We need 3,000 left wings a year for an 870 g tailless aircraft that lands on grass.

Datum: centreline, y aft of the nose, z up from the belly.
- Body flank: x = 70 at y = 28, closing to 44 at y = 328. Its lug, centred at y = 75, reaches 12 mm out.
- Carbon tube, 8 mm, at y = 206, z = 24, ending at x = 281.
- Glass strip 400 x 1 x 3 mm in the underside, from (86, 47), swept 29 degrees.
- Elevon from x = 137 to 401, 27 mm deep, hinged at the upper skin.
- Servo 23 x 22.5 x 12 mm, output at x = 231, 128 mm ahead of the hinge and 1.5 mm below it. The tip of its 19 mm arm swings 50 degrees each way above the skin.
- Video transmitter 24 x 33 x 8.5 mm at (347, 228), antenna upward at y = 216, cooling sheet below.
- Winglet at x = 474, chord 95 mm, with a 16 x 24 mm tenon.
- Right wing: this one's mirror image, with a receiver of the same size in the transmitter's place and two 31 mm aerials beside it.

Leads with 8 mm plugs run to the root. Load: 20 N upward at x = 250.

This piece has to lift, house the equipment and come out of its tool. A solid bead foam moulding does all three without ribs or skins.

The rooms for equipment open downward with 1.5 degrees of draft; the servo's leans 0.7 degrees with the hinge line, which leaves 0.8 degrees on its inboard wall. Only the servo arm's slot and the antenna's hole break through the top. Leads lie in an 11 mm channel, wide enough for their plugs.

The tube's groove ends at x = 281 and so stops the tube at the right depth. Beyond it the glass strip, set just behind the leading edge, carries on to x = 435. A tapered socket, open at the root, fits the body's lug with 0.1 mm of play and sets the wing's angle by itself.

The section is about 8 per cent thick at the root. Ahead of the elevon the upper skin is flat, so the hinge line is straight. At both ends of the elevon's opening the section turns up 5 degrees behind that line, because a tailless wing needs this to hold its nose up.

CAD program (FreeCAD, mm):

```python
"""Left wing."""

import math
import FreeCAD as App
import Part
from FreeCAD import Vector


def tan(degrees):
    return math.tan(math.radians(degrees))


DRAFT = 1.5  # rooms, root and elevon's cut-out; the tip face, the trailing edge and the end of the tube's groove stand upright
GLUE = 0.1  # bond line and play of glued parts
HALF_WIDTH, TAPER = 70, 5  # at the nose seam; the flanks close in toward the tail
SEAM_Y = 28
SEAT_Z = 31  # top of the body's lug; the flank's widths hold at this height
ROOT_TOE = 3  # ahead of the seam the wing root follows the nose inward
ROOT_X, KINK_X, TIP_X = 38, 137, 474
TIP_LE, TIP_TE, ROOT_TE = 257, 352, 329
LE_SWEEP, TE_SWEEP, DIHEDRAL = 31.3, 5, 0.7
CHORD_Z = 21  # the chord plane on the centreline
CAMBER = {ROOT_X: 51, KINK_X: 42, TIP_X: 16}  # swell of the upper surface behind the leading edge
TE_TOP, TE_BOTTOM = 2, 1
LAND, LAND_SLOPE = 40, 0.06  # the flat of the upper surface ahead of the trailing edge
REFLEX = 5  # the section turns up at the hinge line; this runs out toward root and tip
FLAT_FROM, FLAT_SLOPE = 0.14, 0.033  # the underside is flat from this part of the chord
TOOL_LINES, TOOL_LINE = [(139, 195, 250), (177, 85, 284), (202, 182, 213), (264, 185, 224), (392, 243, 299)], (0.8, 0.3)  # x, from y, to y; width, depth
ANTENNA_AT, ANTENNA_HOLE = (347, 216), 10
SPAR, SPAR_Y, SPAR_Z = (8, 7, 560), 206, 24
SPAR_END = SPAR[2] / 2 + 1  # it stops against the end of the left wing's groove
KEY, KEY_Y, KEY_TAPER = (12, 36, 7), 75, 10  # lug on each flank that sets the wing's incidence: reach, length and height at its tip
CHANNEL_Y = 220
CHANNEL_W = 11
CHANNEL_ROOF = 26
BRANCH_X, BRANCH_W = 203, 8  # from the servo to the channel
RADIO_BAY, RADIO_BAY_AT, RADIO_Z = (58, 36), (331, 228), 29.8  # with room for the plugs and the spare length of the leads
RADIO, RADIO_AT = (24, 33, 8.5), (347, 228)  # receiver and video transmitter
AERIAL, AERIAL_GROOVE, AERIAL_Z, AERIAL_AT = (1.1, 31), (3, 36), 24.5, (6, 12)  # the receiver's two quarter-wave aerials
STRIP, STRIP_AT, STRIP_SWEEP = (400, 1, 3), (86, 47), 29.2
TENON, TENON_Y, TENON_Z = (16, 24), 285, (-3.7, 1.3)
ELEVON_X, ELEVON_CHORD, ELEVON_GAP = (KINK_X, 401), 27, 1.5
HORN_X = 220
SLOT = (8, 35)
SERVO_AT = (-128, -1.5)
SERVO, SERVO_AXIS, SERVO_CAP, SERVO_LUGS = (22.5, 23, 12), 6, 4, (2.5, 32, 16)  # 9 g servo; lugs: thickness, length, height
ARM_HUB = (7, 3)
SERVO_TOP = -ARM_HUB[1] - 0.4 - SERVO_CAP


def flank(y, z=SEAT_Z):
    return HALF_WIDTH - (y - SEAM_Y) * tan(TAPER) - (SEAT_Z - z) * tan(DRAFT)


def leading(x):
    return TIP_LE - (TIP_X - x) * tan(LE_SWEEP)


def trailing(x):
    return TIP_TE - (TIP_X - x) * tan(TE_SWEEP)


def chord_z(x):
    return CHORD_Z + x * tan(DIHEDRAL)


def land(x, y):
    return Vector(x, y, chord_z(x) + TE_TOP + LAND_SLOPE * (trailing(x) - y))


def underside(x, y):
    return Vector(x, y, chord_z(x) - TE_BOTTOM - FLAT_SLOPE * (trailing(x) - y))


def hinge(x):
    return land(x, trailing(x) - ELEVON_CHORD)


def frame(origin, along, up):
    """A place on the left wing; x points to the left."""
    return App.Placement(origin, App.Rotation(along, up.cross(along), up, "XZY"))


HINGE_LINE = hinge(TIP_X) - hinge(KINK_X)
UP = Vector(0, 0, 1)
LINK = frame(hinge(HORN_X), HINGE_LINE, UP)  # servo arm, rod and horn move in its y-z plane
STRIP_LINE = underside(1, tan(STRIP_SWEEP)) - underside(0, 0)
STRIP_ON = frame(underside(*STRIP_AT) + UP, STRIP_LINE, UP)


def polygon(points):
    """A closed outline through these corners."""
    corners = [Vector(*p) for p in points]
    return Part.makePolygon(corners + corners[:1])


def across(points, half=100):
    """A side view (y, z) drawn out across the aircraft."""
    return Part.Face(polygon([(-half, y, z) for y, z in points])).extrude(Vector(2 * half, 0, 0))


def rectangle(length, width, at, z, radius=0):
    """A level outline centred at this place, with round corners if it has a radius."""
    x, y = length / 2 - radius, width / 2 - radius
    centres = [(at[0] + x, at[1] + y, z), (at[0] - x, at[1] + y, z), (at[0] - x, at[1] - y, z), (at[0] + x, at[1] - y, z)]
    if not radius:
        return polygon(centres)
    arcs = [Part.makeCircle(radius, Vector(*c), UP, 90 * k, 90 * k + 90) for k, c in enumerate(centres)]
    edges = []
    for arc, following in zip(arcs, arcs[1:] + arcs[:1]):
        edges += [arc, Part.makeLine(arc.valueAt(arc.LastParameter), following.valueAt(following.FirstParameter))]
    return Part.Wire(edges)


def pocket(size, at, z0, z1, radius=2):
    """A drafted room with round corners: its size holds at z0, and it opens toward z1."""
    outlines = []
    for z in (z0, z1):
        grow = abs(z - z0) * tan(DRAFT)
        outlines.append(rectangle(size[0] + 2 * grow, size[1] + 2 * grow, at, z, radius + grow if radius else 0))
    return Part.makeLoft(outlines, True, True)


def round_pocket(d, at, z0, z1):
    return Part.makeCone(d / 2, d / 2 + abs(z1 - z0) * tan(DRAFT), abs(z1 - z0), Vector(*at, z0), Vector(0, 0, z1 - z0))


def u_notch(y, width, z, z_open, x0, x1):
    """A groove along x whose round end has its centre at z, open toward z_open."""
    way, flare = math.copysign(1, z_open - z), abs(z_open - z) * tan(DRAFT)
    start, end = Vector(x0, y - width / 2, z), Vector(x0, y + width / 2, z)
    arc = Part.Arc(start, Vector(x0, y, z - way * width / 2), end).toShape()
    sides = Part.makePolygon([end, Vector(x0, y + width / 2 + flare, z_open), Vector(x0, y - width / 2 - flare, z_open), start])
    return Part.Face(Part.Wire([arc, *sides.Edges])).extrude(Vector(x1 - x0, 0, 0))


def root_key(start, play=0):
    """The left flank's lug from x = start outward; with play, its socket in the wing."""
    reach, length, high = KEY
    tip, sections = flank(KEY_Y) + reach + 5 * play, []
    for x, lean in ((start, 0), (tip, high * tan(DRAFT))):
        grow = (flank(KEY_Y) + reach - x) * tan(KEY_TAPER) + play
        top, low = SEAT_Z + (tip - x) * tan(DRAFT) * bool(play), SEAT_Z - high - grow
        upper, lower = length / 2 + grow, length / 2 + grow - (top - low) * tan(DRAFT)
        sections.append(polygon([(x, KEY_Y - upper, top), (x, KEY_Y + upper, top), (x - lean, KEY_Y + lower, low), (x - lean, KEY_Y - lower, low)]))
    return Part.makeLoft(sections, True, True)


def surface(swell, length, end, slope, count):
    """Points (aft, height) of a round-nosed curve that ends at this length, height and slope."""
    c = slope * length - 1.5 * end + swell
    b = end - swell - c
    return [(length * t, math.sqrt(t) * (swell + b * t + c * t * t)) for t in ((k / count) ** 2 for k in range(count + 1))]


WING_STATIONS = (ROOT_X, *ELEVON_X, TIP_X)


def reflex(x):
    """How far the trailing edge is lifted at a station."""
    return ELEVON_CHORD * tan(REFLEX) if x in ELEVON_X else 0


def aerofoil(x):
    """The section at x as (aft of the leading edge, height): its curve from the land round the nose to the flat, and the corners behind."""
    chord, tail = trailing(x) - leading(x), (ROOT_TE if x == ROOT_X else trailing(x)) - leading(x)
    swell = CAMBER.get(x) or CAMBER[KINK_X] + (CAMBER[TIP_X] - CAMBER[KINK_X]) * (x - KINK_X) / (TIP_X - KINK_X)
    top, bottom = chord - LAND, chord * FLAT_FROM
    upper = surface(swell, top, TE_TOP + LAND * LAND_SLOPE, -LAND_SLOPE, 8)
    lower = surface(0.9 * swell * math.sqrt(bottom / top), bottom, TE_BOTTOM + (chord - bottom) * FLAT_SLOPE, -FLAT_SLOPE, 4)
    corners = [(chord - ELEVON_CHORD, -TE_BOTTOM - ELEVON_CHORD * FLAT_SLOPE), (tail, reflex(x) - TE_BOTTOM), (tail, reflex(x) + TE_TOP), (chord - ELEVON_CHORD, TE_TOP + ELEVON_CHORD * LAND_SLOPE)]
    return upper[::-1] + [(y, -z) for y, z in lower[1:]], corners


def section_wire(curve, corners):
    rest = [curve[-1], *corners, curve[0]]
    spline = Part.BSplineCurve()
    spline.interpolate(Points=curve, Parameters=[float(k) for k in range(len(curve))])
    return Part.Wire([spline.toShape(), *(Part.makeLine(a, b) for a, b in zip(rest, rest[1:]))])


def on_wing(x, points):
    return [Vector(x, leading(x) + y, chord_z(x) + z) for y, z in points]


def wing_skin():
    return Part.makeLoft([section_wire(*(on_wing(x, part) for part in aerofoil(x))) for x in WING_STATIONS], True, True)


def wing_trims():
    """The fuselage's flank and the elevon's cut-out, both open upward."""
    toe = SEAM_Y * tan(ROOT_TOE)
    root = [(20, -SEAM_Y), (flank(SEAM_Y, 0) - 2 * toe, -SEAM_Y), (flank(SEAM_Y, 0), SEAM_Y), (flank(345, 0), 345), (20, 345)]
    low, gap = chord_z(KINK_X) - 5, ELEVON_GAP / 2 - 0.2
    outlines = []
    for height in (0, 20):
        grow = height * tan(DRAFT)
        ends = (ELEVON_X[0] - grow, ELEVON_X[1] + grow)
        swept = grow / math.cos(math.radians(TE_SWEEP))  # the same growth, measured along y
        front = [(x, hinge(x).y - gap - swept, low + height) for x in ends]
        back = [(x, trailing(x) + 6 + swept, low + height) for x in ends[::-1]]
        outlines.append(polygon(front + back))
    return [
        Part.Face(polygon([(x, y, 0) for x, y in root])).extrude(Vector(60 * tan(DRAFT), 0, 60)),
        Part.makeLoft(outlines, True, True),
    ]


def servo_slot():
    return pocket((SLOT[0] - 1, SLOT[1] - 1), (0, SERVO_AT[0]), 12, -16, 1).transformed(LINK.toMatrix())


def key_socket():
    return root_key(ROOT_X / 2, GLUE)


def wing_rooms():
    low, (y, z) = 5, SERVO_AT
    middle = y + SERVO_AXIS - SERVO[1] / 2
    link = LINK.toMatrix()
    rooms = [
        u_notch(SPAR_Y, SPAR[0] + GLUE, SPAR_Z, low, ROOT_X, SPAR_END),
        pocket((RADIO_BAY_AT[0] - ROOT_X, CHANNEL_W), ((RADIO_BAY_AT[0] + ROOT_X) / 2, CHANNEL_Y), CHANNEL_ROOF, low),
        pocket((BRANCH_W, 46), (BRANCH_X, CHANNEL_Y - 23), CHANNEL_ROOF + 1, low),
        pocket(RADIO_BAY, RADIO_BAY_AT, RADIO_Z, low, 3),
        round_pocket(ANTENNA_HOLE - 0.6, ANTENNA_AT, 40, low + 1),
        pocket(AERIAL_GROOVE[::-1], (RADIO_AT[0] + (RADIO[0] + AERIAL[1]) / 2, RADIO_AT[1] + AERIAL_AT[1]), AERIAL_Z + 1.5, low + 10, 0),
        pocket(AERIAL_GROOVE, (RADIO_AT[0] + AERIAL_AT[0], RADIO_AT[1] + (RADIO[1] + AERIAL[1]) / 2), AERIAL_Z + 1.5, low + 10, 0),
        pocket((SERVO[0] + 2 * GLUE, SERVO[1] + 2 * GLUE), (SERVO_TOP - SERVO[0] / 2, middle), z + SERVO[2] / 2, -18, 0.5).transformed(link),
        pocket((SERVO_LUGS[0] + 2 * GLUE, SERVO_LUGS[1] + 1), (SERVO_TOP - SERVO[0] + SERVO_LUGS[2] + SERVO_LUGS[0] / 2, middle), z + SERVO[2] / 2, -17, 0).transformed(link),
        pocket((SERVO_CAP + 3, 19), (SERVO_TOP + SERVO_CAP / 2, y - 3), z + SERVO[2] / 2, -17, 0).transformed(link),
        servo_slot(),
        pocket((STRIP[0] + 1, STRIP[1] + GLUE), (STRIP[0] / 2, 0), STRIP[2], -3, 0).transformed(STRIP_ON.toMatrix()),
        pocket((2 * TENON[0] + 2 * GLUE, TENON[1] + 2 * GLUE), (TIP_X, TENON_Y), chord_z(TIP_X) + TENON_Z[1], 15),
    ]
    return rooms[0].multiFuse(rooms[1:]).removeSplitter()


def tool_lines():
    """The fine chordwise lines that the joints of the tool leave on the upper skin."""
    inner, outer = ([on_wing(x, part) for part in aerofoil(x)] for x in ELEVON_X)
    lines = []
    for x, front, back in TOOL_LINES:
        share = (x - ELEVON_X[0]) / (ELEVON_X[1] - ELEVON_X[0])
        section = Part.Face(section_wire(*([a + (b - a) * share for a, b in zip(*pair)] for pair in zip(inner, outer))))
        crest = section.translated(Vector(0, 0, 2)).cut(section.translated(Vector(0, 0, -TOOL_LINE[1]))).Faces[0]
        line = crest.extrude(Vector(TOOL_LINE[0], TOOL_LINE[0] * tan(LE_SWEEP) / 2, 0))
        lines.append(line.common(across([(front, 0), (back, 0), (back + 2, 60), (front - 2, 60)], TIP_X)))
    return lines


def make_left_wing():
    wing = wing_skin()
    for tool in (*wing_trims(), wing_rooms(), key_socket(), *tool_lines()):
        wing = wing.cut(tool)
    return wing.removeSplitter()


result = make_left_wing()
Part.show(result)
```
